Design the bar that stops a small landing gear's pivot block at both ends of its quarter turn and ties the two side walls together. The walls stand 13.4 mm apart and are nominally 1.6 mm thick, but can be 1.4 mm. Each has a 3.5 mm reamed hole on the bar's axis with a 0.3 mm chamfer inside, and an M2 x 5 truss head screw comes in from outside. The block is 10 mm wide, centred between the walls, and its stop faces come to rest 2.5 mm from that axis. A hard landing with a skid presses on the bar with 320 N. Its position may not shift under load, because nothing is adjusted afterwards. The yearly need is 1,200.

The stop faces rest 2.5 mm from the axis, so the body is 5 mm round. Bright h9 bar in 7075-T6 has that surface ready made, and only the ends are turned.

A screw in a clearance hole could creep under 160 N a side. Each end therefore has a 3.47 mm spigot in the reamed hole, and the screw only clamps. The spigot is 1.3 mm long, so it stays 0.1 mm below the face of even a 1.4 mm wall and the screw head still pulls on the wall. After the chamfers 0.8 mm of it bears: 160 / (0.8 x 3.47) = 58 MPa, which 7075 carries easily.

The shoulders are 13.4 mm apart and set the gap. A 1.6 mm hole runs right through, tapped M2 for 6.4 mm from each end, beyond the screw's tip.

The part in CadQuery (millimetres):

```python
"""Stop spacer."""

import cadquery as cq

EDGE_BREAK = 0.2
M2 = 2
M2_CORE = 1.6
M2_CLEAR = 2.2
FRAME_GAP = 13.4
WALL = 1.6
SPACER_D = 5
STOP_THREAD_L = 6.4
STOP_HOLE_D = 3.5
STOP_SPIGOT_D, STOP_SPIGOT_L = STOP_HOLE_D - 0.03, WALL - 0.3  # short of the outer face, so that the screw clamps even the thinnest extruded wall

end = FRAME_GAP / 2 + STOP_SPIGOT_L
spigots = cq.Workplane("XY").cylinder(2 * end, STOP_SPIGOT_D / 2).edges("%CIRCLE").chamfer(EDGE_BREAK)

result = (
    cq.Workplane("XY")
    .cylinder(FRAME_GAP, SPACER_D / 2)
    .edges("%CIRCLE")
    .chamfer(EDGE_BREAK)
    .union(spigots)
    .faces(">Z")
    .workplane()
    .hole(M2_CORE)
    .faces(">Z")
    .workplane()
    .cskHole(M2, M2_CLEAR, 90, depth=STOP_THREAD_L)
    .faces("<Z")
    .workplane()
    .cskHole(M2, M2_CLEAR, 90, depth=STOP_THREAD_L)
)
```
